This plate holds the front of a small servo between the two side walls of a classroom module. Sizes are from the centre of the servo's case, height upward.

It has to suit:
- the servo's case, 23.0 mm high × 12.4 mm wide with 0.7 mm corners, which passes through it
- the servo's tabs behind it, 32.4 mm high overall, with 1.7 mm holes at ±14 mm
- wall faces at ±10.5 mm, with pockets 1.6 mm deep at heights −10.75 and +1.25 mm; crush ribs leave 3.72 mm of height and 1.52 mm of thickness in each
- the table at −17 mm, which it may touch.

At stall it carries 27 N in its own plane and up to 0.18 N·m about the servo's shaft. It is used indoors and handled by pupils. The yearly need is 3,000, with no money for a forming tool; the maker has a circuit-board line.

With no tool to pay for, a flat part from the board line is the obvious route: unclad FR4, 1.6 mm thick, routed and drilled. At its nominal size, that thickness is 0.08 mm tight between the pockets' ribs. But such board is commonly sold to ±10%, and a sheet of 1.44 mm would sit 0.08 mm loose, so the maker must measure the sheets and use only those of 1.55 mm or more.

Four tenons, 3.8 mm high and 24.2 mm over their ends, reach the pocket floors. The worst one carries 27 / 4 + 180 / (4 × 12.8) = 10 N, or 1.7 MPa in shear. The body is 20.3 mm wide and stays 0.35 mm clear of each wall, so only the tenons locate it.

The window is 22.92 × 12.32 mm, 0.08 mm tight, but only beside the case's corners. Between them it is relieved, which keeps the push force low. A round cutter can't leave sharp inside corners, so the window's corners and the tenons' roots run out into 1 mm reliefs.

At 34 mm high, the plate covers the tabs. Two 2.2 mm holes, 28 mm apart, pass M2 screws that form their threads in the tabs.

CAD program (build123d, mm):

```python
"""Outer plate, drawn flat about the centre of the servo's case: x runs across, y is the height, z runs forward from the tabs.

POCKET_Z and SERVO_MID_Z are heights above the table.
"""

import math
from build123d import *

RIB_PRESS = 0.08
SHELL_H = 24.5
WALL_Y = 10.5  # inner face of the side walls
POCKET_Z = SHELL_H / 2
POCKET_DZ = 6.0
POCKET_DEPTH = 1.6
ROUTER_R = 0.5
SERVO_MID_Z = 17.0
CASE_L = 23.0
CASE_W = 12.4
TAB_PITCH = 28.0
LABEL_L = 19.0  # a label on the case, behind the tabs; here it only sets the length of the window's side reliefs
PLATE_W, PLATE_H, PLATE_T, PLATE_R = 20.3, 34.0, 1.6, 2.2
WINDOW_RELIEF, WINDOW_LAND, RELIEF_D, PLATE_HOLE_D = 0.15, 2.0, 1.0, 2.2
TENON_W, TENON_SPAN = 3.8, 2 * (WALL_Y + POCKET_DEPTH)  # the tenons end on the pockets' floors


def plate_edge():
    """Four tenons are pressed into the upper and lower pockets of the side walls."""
    with BuildSketch() as outline:
        RectangleRounded(PLATE_W, PLATE_H, PLATE_R)
        with Locations((0, POCKET_Z - SERVO_MID_Z)), GridLocations(0, 2 * POCKET_DZ, 1, 2):
            RectangleRounded(TENON_SPAN, TENON_W, ROUTER_R)
        roots = [v for v in outline.vertices() if abs(abs(v.X) - PLATE_W / 2) < 1e-6 and abs(v.Y) < PLATE_H / 2 - PLATE_R - 0.1]
        with Locations([(v.X, v.Y + math.copysign(RELIEF_D / 2, (v.Y - POCKET_Z + SERVO_MID_Z) % (2 * POCKET_DZ) - POCKET_DZ)) for v in roots]):
            Circle(RELIEF_D / 2, mode=Mode.SUBTRACT)
    return outline.sketch


def plate_window():
    """A push fit on the servo beside its four corners; relieved between them, and run out for the cutter."""
    w, h, back = CASE_W - RIB_PRESS, CASE_L - RIB_PRESS, RELIEF_D / 2 * math.cos(math.radians(45)) - 0.05
    with BuildSketch() as window:
        Rectangle(w, h)
        RectangleRounded(CASE_W + 2 * WINDOW_RELIEF, LABEL_L + 2 * WINDOW_RELIEF + ROUTER_R, ROUTER_R)
        RectangleRounded(CASE_W - 2 * WINDOW_LAND, CASE_L + 2 * WINDOW_RELIEF, ROUTER_R)
        with GridLocations(w - 2 * back, h - 2 * back, 2, 2):
            Circle(RELIEF_D / 2)
    return window.sketch


def outer_plate_outline():
    with BuildSketch() as outline:
        add(plate_edge())
        add(plate_window(), mode=Mode.SUBTRACT)
        with GridLocations(0, TAB_PITCH, 1, 2):
            Circle(PLATE_HOLE_D / 2, mode=Mode.SUBTRACT)
    return outline.sketch


with BuildPart() as plate:
    extrude(outer_plate_outline(), PLATE_T)

result = plate.part
```
